- The arm links a toy rider's right shoulder to a handlebar, and should look like a gloved hand holding on.
- Datum: centre of the hole in the shoulder's flat face; x toward the tail, y outward, z up.
- Shoulder hole: 2.2 mm across, 2.6 deep, along y.
- Handlebar grip: 2.6 mm across, along y, axis at x = -27, z = -7.3. Its free end is at y = 11.2; the cowl that it grows from reaches out to about y = 3.5.
- The arm goes on last, from outside, with rider and handlebar already in place.
- Load: pulls by a child's fingers; part of the 84 g craft's weight when it is lifted by the rider.
- Wanted: 50,000 a year.

Shoulder hole and grip both run along y, so one sideways push can fit both ends. The arm therefore has a 2 mm peg, 2.3 long, at the shoulder, and a fist with a through hole of 2.9 mm that slides over the 2.6 mm grip. Glue fixes the shoulder.

The fist is 4.7 mm across at its faces, which leaves 0.9 mm of wall round the hole. It is 4.2 mm wide and sits between the cowl and the grip's end.

ABS is moulded solid: the arm is only some 4 to 5 mm thick, and hollowing it would show or need a second piece. The price is a slower cycle and some risk of sink marks at the upper arm. The inner side is cut flat to lie against the shoulder. A raised cuff, 1.2 mm wide, marks the glove.

The part in CadQuery (millimetres):

```python
"""Right arm, in the whole craft's coordinates: the brief's datum is at (0.5, 10.3, 84.3) here, with the axes the same way."""

import math
import cadquery as cq

COWL_Z = 77  # lower edge of the cowl, and axis of the handlebar
GRIP_X = -26.5
GRIP_D = 2.6
FIST_Y, FIST = 16.8, (4.7, 4.2)  # the fingers round the grip: across and wide
PEG_D = 2
RELIEF = 0.35  # the glove's cuff stands out twice this at its sides, and 2.5 times above and below
CUFF_X, CUFF_W = -20, 1.2  # of a glove
SHOULDER = (0.5, 84.3)
SHOULDER_Y = 10.3
ARM_ROWS = [  # x, y, z, half width, half height
    (-30.3, 16.8, 77.9, 0.8, 0.8), (-29.3, 16.8, 78.6, 2.1, 2), (-26.5, 16.8, 79.6, 2.6, 2.3), (-23, 17, 79.6, 2.3, 2.3), (-20.5, 17.2, 78.8, 1.9, 2), (-17.8, 17.2, 78.1, 2.2, 2.6), (-15.3, 17.1, 77.7, 1.9, 2.3),
    (-12, 16.4, 77.7, 2.1, 2.9), (-8, 14.8, 78.9, 2.2, 3.8), (-4, 12.5, 81.7, 2.4, 4.9), (0, 11, 84, 2.9, 4.4), (3, 10.6, 84.5, 2.4, 3.3), (4.5, 10.6, 84.5, 1.1, 1.3)]


def eased(rows, count):
    """Rows at even steps, on curves that pass through the given ones and never overshoot them."""
    steps = [math.dist(a[:3], b[:3]) for a, b in zip(rows, rows[1:])]
    rates = [[(v - u) / h for u, v in zip(a, b)] for a, b, h in zip(rows, rows[1:], steps)]
    slopes = [rates[0], *([2 * p * q / (p + q) if p * q > 0 else 0 for p, q in zip(a, b)] for a, b in zip(rates, rates[1:])), rates[-1]]
    out = []
    for i in range(count):
        s, k = i * sum(steps) / (count - 1), 0
        while k < len(steps) - 1 and s > steps[k]:
            s, k = s - steps[k], k + 1
        t, h = s / steps[k], steps[k]
        out.append([(1 + 2 * t) * (1 - t) ** 2 * a + t * (1 - t) ** 2 * h * p + t * t * (3 - 2 * t) * b + t * t * (t - 1) * h * q for a, b, p, q in zip(rows[k], rows[k + 1], slopes[k], slopes[k + 1])])
    return out


def about(middle, size):
    return middle - size / 2, middle + size / 2


sections = [cq.Workplane("YZ", origin=(x, y, z)).ellipse(wide, high).val() for x, y, z, wide, high in eased(ARM_ROWS, 30)]
arm = cq.Workplane(obj=cq.Solid.makeLoft(sections))

_, y, z, wide, high = min(ARM_ROWS, key=lambda row: abs(row[0] - CUFF_X))
cuff = (  # the glove's cuff
    cq.Workplane("YZ", origin=(CUFF_X, y, z))
    .ellipse(wide + 2 * RELIEF, high + 2.5 * RELIEF)
    .extrude(CUFF_W / 2, both=True)
)
arm = arm.union(cuff)

# flat against the shoulder
arm = arm.cut(cq.Workplane(origin=(0, SHOULDER_Y - 5, SHOULDER[1])).box(20, 10, 20))

peg = cq.Workplane("XZ", origin=(SHOULDER[0], SHOULDER_Y + 1, SHOULDER[1])).circle(PEG_D / 2).extrude(3.3)
arm = arm.union(peg)

low, high = about(FIST_Y, FIST[1])
tip = FIST[0] / 2
root = tip + FIST[1] / 2 * math.tan(math.radians(5))
fist = (
    cq.Workplane("XY", origin=(GRIP_X, 0, COWL_Z))
    .polyline([(0, low), (tip, low), (root, FIST_Y), (tip, high), (0, high)])
    .close()
    .revolve(360, (0, 0), (0, 1))
)
arm = arm.union(fist)

# the fist closes round the grip
grip = cq.Workplane("XZ", origin=(GRIP_X, 10, COWL_Z)).circle((GRIP_D + 0.3) / 2).extrude(-15)
arm = arm.cut(grip)

result = arm
```
